Front cover of a pool robot's hood. Datum: x centre plane, y mid-axles (front negative), z floor; mm.

It continues the top cover's skin. On the centre plane this runs through (y, z) −169,150; −164,198.5; −156,207; −117,213. The seam to the top cover is, at z 203, an arc from y −117 in the middle to −84 at x ±155, and so meets the skin's sides at about y −91; the cover's half-thickness tongue reaches 2 mm past it. Below lies the shell's deck, z 162 in front and 179 at y −85.

Thread-forming screws, 2.9 × 9.5, come from below: shell posts at x ±85, y −130, z 196; sensor panel ears at x −56 and −12, y −148, z 195.5; lamp unit ears at x ±44, y −135, z 198.5. The panel is a 104 × 31 slot shape, centred at x −34, z 180, and enters from the front. Five 2.8 mm light pipes, pitch 14, reach the surface at y −135.

Suction inside is 0.05 bar. Sun and pool chemicals. 60,000 a year.

This piece lies in the sun and is seen first, so it is moulded in ASA with a 2.8 mm wall. No screw may show, so every boss hangs from the roof and takes its screw from below. Bosses are 6.4 mm across and cored up toward the skin, which limits sink marks.

Suction would draw water through a plain butt seam. The rear edge therefore keeps only the outer half of its wall and overlaps the top cover's tongue by 1.7 mm, behind a visible gap. The lower edge follows the deck with 0.05 mm of clearance.

The sensor opening is 0.1 mm larger than the panel all round and widens toward the front, so that one slide forms it. Holes of 3.2 mm leave 0.2 mm round each light pipe. The rest opens downward, and the mould parts along the lower edge.

The part in CadQuery (millimetres):

```python
"""Nose."""

import cadquery as cq
from math import cos, radians, sin, tan

WALL = 2.8  # shell and covers
DRAFT, LEAST_DRAFT = 0.7, 0.55
SEAM = 0.6  # between neighbouring covers
SEAM_LAP, SEAT_GAP = 2, 0.05  # the hood is under suction: its covers lap by half their wall and sit on the deck
SLIP = 0.1  # round a moulding that is clipped, screwed or welded into another
FAR = 400
SIDES = (1, -1)
SMALL = (2.9, 9.5, 2.3, 3.3, 6.4)
PILOT = 2
BOSS = 4
STATIONS = 24
CABIN_FOOT, CABIN_FOOT_Z = (155, 169, 177, 3.7, 4.6), 150
CREASE, CREASE_Z, CREASE_DROP = (145.5, 164, 165.5, 3, 4.4), 203, 4.5
SHOULDER = (135.5, 156, 158, 3, 4.3)
STEP_FOOT, STEP_TOP = (100, 98, 122, 3.2, 4), (90, 86, 111, 3.1, 4)
CROWN_Z, CROWN_Y, CROWN_FRONT_DROP, CROWN_REAR_DROP, CROWN_SIDE_DROP = 221.5, 15, 14.5, 12.5, 8
PANEL_Z, PANEL_Y, PANEL_REAR_DROP, PANEL_SIDE_DROP = 224.5, -65, 12, 3
DECK_Z, NOSE_DECK_Z = 184, 162  # the seam between shell and covers, at the rear and under the nose
DECK_SLOPE = [(-146, NOSE_DECK_Z), (-120, 171.5), (-85, 179), (-45, 183), (0, DECK_Z)]
SHUT_OFF = 3.5  # lean of edges at which two halves of a mould meet
MOUTH_Y = -175
POST_Z = 196  # posts that carry the covers
NOSE_POSTS = [(s * 85, -130) for s in SIDES]
NOSE_SEAM = (-117, -84)  # y on the centre plane and at x = ±155, a little outside the skin
OUTLET_Y = -26
OUTLET_Z = 231
SENSOR_X, SENSOR_Z, SENSOR_PANEL = -34, 180, (104, 31)
SENSOR_BACK_Y = -152
SENSOR_EAR, SENSOR_EAR_Z = (12, 8, 1.6), SENSOR_Z + SENSOR_PANEL[1] / 2  # two ears of the panel are screwed under the nose's roof
SENSOR_SCREWS = [(SENSOR_X + s * 22, SENSOR_BACK_Y + SENSOR_EAR[1] / 2) for s in SIDES]
LAMP_Y, LAMP_PITCH, LAMPS, LAMP_D = -135, 14, 5, 3.2
LENS_Z = 205.5
LENS_SIZE = (76, 17, 9)
LENS_EAR_T = 2
LENS_SCREWS, LENS_EAR_Z = [(s * 44, LAMP_Y) for s in SIDES], LENS_Z - LENS_SIZE[2] + LENS_EAR_T


def lean(depth, draft=DRAFT):
    """How far a drafted face moves over that depth."""
    return abs(depth) * tan(radians(draft))


def turned(*profile):
    return cq.Workplane("XZ").polyline(profile).close().revolve(360, (0, 0, 0), (0, 1, 0))


def peg(d, root, tip, draft=DRAFT):
    """A round boss or core pin along z: d across at its root, drafted toward its tip."""
    return turned((0, root), (d / 2, root), (d / 2 - lean(tip - root, draft), tip), (0, tip))


def screw_hole(screw, face, end):
    """The pilot hole of a thread-forming screw along z, with its lead-in; it has its size half way along the thread."""
    r, way = screw[PILOT] / 2 + 0.04, 1 if end > face else -1
    return turned((0, face), (r + 0.4, face), (r, face + 0.6 * way), (r - lean(end - face, LEAST_DRAFT), end), (0, end))


def both_sides(points):
    """The two halves of a closed, symmetric curve; the points run along one side, from the centre plane to the centre plane."""
    marks = list(range(len(points)))
    ways = [points[b][0] - points[a][0] for a, b in ((0, 1), (-2, -1))]
    return [
        cq.Edge.makeSpline(
            [cq.Vector(s * x, y, z) for x, y, z in points],
            tangents=[cq.Vector(s * way, 0, 0) for way in ways],
            parameters=marks,
            scale=False,
        )
        for s in SIDES
    ]


def skin(bands):
    """A solid whose bands, one above the other, are each lofted through their rings."""
    faces = [cq.Face.makeFromWires(cq.Wire.assembleEdges(both_sides(ring))) for ring in (bands[0][0], bands[-1][-1])]
    for rings in bands:
        for edges in zip(*(both_sides(ring) for ring in rings)):
            if len(edges) == 2:
                faces.append(cq.Face.makeRuledSurface(*edges))
            else:
                faces.append(cq.Solid.makeLoft([cq.Wire.assembleEdges([edge]) for edge in edges]).Faces()[0])
    return cq.Workplane(obj=cq.Solid.makeSolid(cq.Shell.makeShell(faces)).fix())


def on_plan(plan, bearing, inset=0.0):
    """The point of a plan at that bearing from the rear. A plan is a full oval, with other reaches and fullness in front and behind."""
    half, front, rear, n_front, n_rear = plan
    across, along = sin(radians(bearing)), cos(radians(bearing))
    reach, n = (rear, n_rear) if along > 0 else (front, n_front)
    r = (abs(across) ** n + abs(along) ** n) ** (-1 / n)
    normal = cq.Vector(abs(across) ** (n - 1) / half, along * abs(along) ** (n - 2) / reach, 0).normalized()
    return half * r * across - inset * normal.x, reach * r * along - inset * normal.y


def outline(plan, inset=0.0):
    """Points along the left side of a plan."""
    return [on_plan(plan, 180 * k / STATIONS, inset) for k in range(STATIONS + 1)]


def crease_z(y):
    return CREASE_Z - CREASE_DROP * (y / CREASE[1]) ** 2


def crown_z(x, y):
    along = CROWN_FRONT_DROP * ((CROWN_Y - y) / (CROWN_Y + SHOULDER[1])) ** 2 if y < CROWN_Y else CROWN_REAR_DROP * ((y - CROWN_Y) / (SHOULDER[2] - CROWN_Y)) ** 3
    return CROWN_Z - along - CROWN_SIDE_DROP * abs(x / SHOULDER[0]) ** 3.5


def panel_z(x, y):
    return PANEL_Z - PANEL_REAR_DROP * ((y - PANEL_Y) / (STEP_TOP[2] - PANEL_Y)) ** 2 - PANEL_SIDE_DROP * (x / STEP_TOP[0]) ** 2


def cabin(inset=0.0):
    """The outer body of nose, top cover and lid, or what lies that far inside it: side band, facet, crown, step and middle panel."""
    foot = [(x, y, CABIN_FOOT_Z - inset) for x, y in outline(CABIN_FOOT, 0.92 * inset)]
    crease = [(x, y, crease_z(y) - 0.5 * inset) for x, y in outline(CREASE, 0.9 * inset)]
    shoulder, step_foot, step_top = outline(SHOULDER), outline(STEP_FOOT), outline(STEP_TOP)
    crown = [[(x := a + (c - a) * f, y := b + (d - b) * f, crown_z(x, y) - inset) for (a, b), (c, d) in zip(shoulder, step_foot)] for f in (0, 0.33, 0.67, 1)]
    crown[0] = [(x, y, z) for (x, y), (_, _, z) in zip(outline(SHOULDER, 0.35 * inset), crown[0])]
    eye = [(x, y + OUTLET_Y) for x, y in outline((12, 12, 12, 2, 2))]
    panel = [[(x := a + (c - a) * f, y := b + (d - b) * f, (panel_z(x, y) if f < 1 else panel_z(0, OUTLET_Y)) - inset) for (a, b), (c, d) in zip(step_top, eye)] for f in (0, 0.25, 0.5, 0.75, 1)]
    return skin([[foot, crease], [crease, crown[0]], crown, [crown[-1], panel[0]], panel])


body = cabin()


def under_deck(drop=0.0):
    """All that lies below the seam between shell and covers."""
    return (
        cq.Workplane("YZ")
        .spline([(y, z - drop) for y, z in DECK_SLOPE], tangents=[(1, 0.42), (1, 0)])
        .lineTo(FAR, DECK_Z - drop)
        .lineTo(FAR, 0)
        .lineTo(-FAR, 0)
        .lineTo(-FAR, NOSE_DECK_Z - drop)
        .close()
        .extrude(FAR, both=True)
    )


def nose_zone(gap):
    """All that lies before the nose's seam, which leans a little to the rear."""
    slant = tan(radians(SHUT_OFF))
    middle, side = (y + gap - CREASE_Z * slant for y in NOSE_SEAM)
    seam = (
        cq.Workplane("XY")
        .moveTo(-CABIN_FOOT[0], side)
        .threePointArc((0, middle), (CABIN_FOOT[0], side))
        .lineTo(FAR, side)
        .lineTo(FAR, -FAR)
        .lineTo(-FAR, -FAR)
        .lineTo(-FAR, side)
        .close()
    )
    return cq.Workplane(obj=cq.Solid.extrudeLinear(seam.val(), [], cq.Vector(0, slant * FAR, FAR)))


def roof_z(x, y):
    upright = cq.Edge.makeLine(cq.Vector(x, y, 0), cq.Vector(x, y, FAR))
    return max(vertex.Z for vertex in upright.intersect(body.val()).Vertices())


def hanging_bosses(spots, face, floor=WALL + 0.8):
    """Screw bosses under a cover, cored up to its wall."""
    return [
        peg(SMALL[BOSS], face, OUTLET_Z, -DRAFT)
        .cut(screw_hole(SMALL, face, roof_z(x, y) - floor))
        .translate((x, y, 0))
        for x, y in spots
    ]


def sensor_oval(less, y0, y1, draft=0.0):
    more = less + lean(y1 - y0, draft)
    return (
        cq.Workplane("XZ", origin=(SENSOR_X, y0, SENSOR_Z))
        .slot2D(SENSOR_PANEL[0] - 2 * less, SENSOR_PANEL[1] - 2 * less)
        .workplane(offset=y0 - y1)
        .slot2D(SENSOR_PANEL[0] - 2 * more, SENSOR_PANEL[1] - 2 * more)
        .loft(ruled=True)
    )


def under_lap():
    """What lies inside the outer half of the covers' wall."""
    return cabin(WALL / 2 - SEAT_GAP)


def nose_room():
    rebate = under_lap().cut(nose_zone(-SEAM_LAP - 1))  # with room for the scar of the top cover's gate
    room = cabin(WALL).union(rebate)
    for boss in hanging_bosses(NOSE_POSTS, POST_Z) + hanging_bosses(SENSOR_SCREWS, SENSOR_EAR_Z) + hanging_bosses(LENS_SCREWS, LENS_EAR_Z):
        room = room.cut(boss)
    return room


nose = (
    body.cut(nose_room())
    .intersect(nose_zone(-SEAM / 2).cut(under_deck(-SEAT_GAP)))
    .cut(sensor_oval(-SLIP, SENSOR_BACK_Y, MOUTH_Y, -DRAFT))
    .copyWorkplane(cq.Workplane("XY", origin=(0, LAMP_Y, CROWN_Z)))
    .rarray(LAMP_PITCH, 1, LAMPS, 1)
    .hole(LAMP_D, 20)
)

result = nose
```
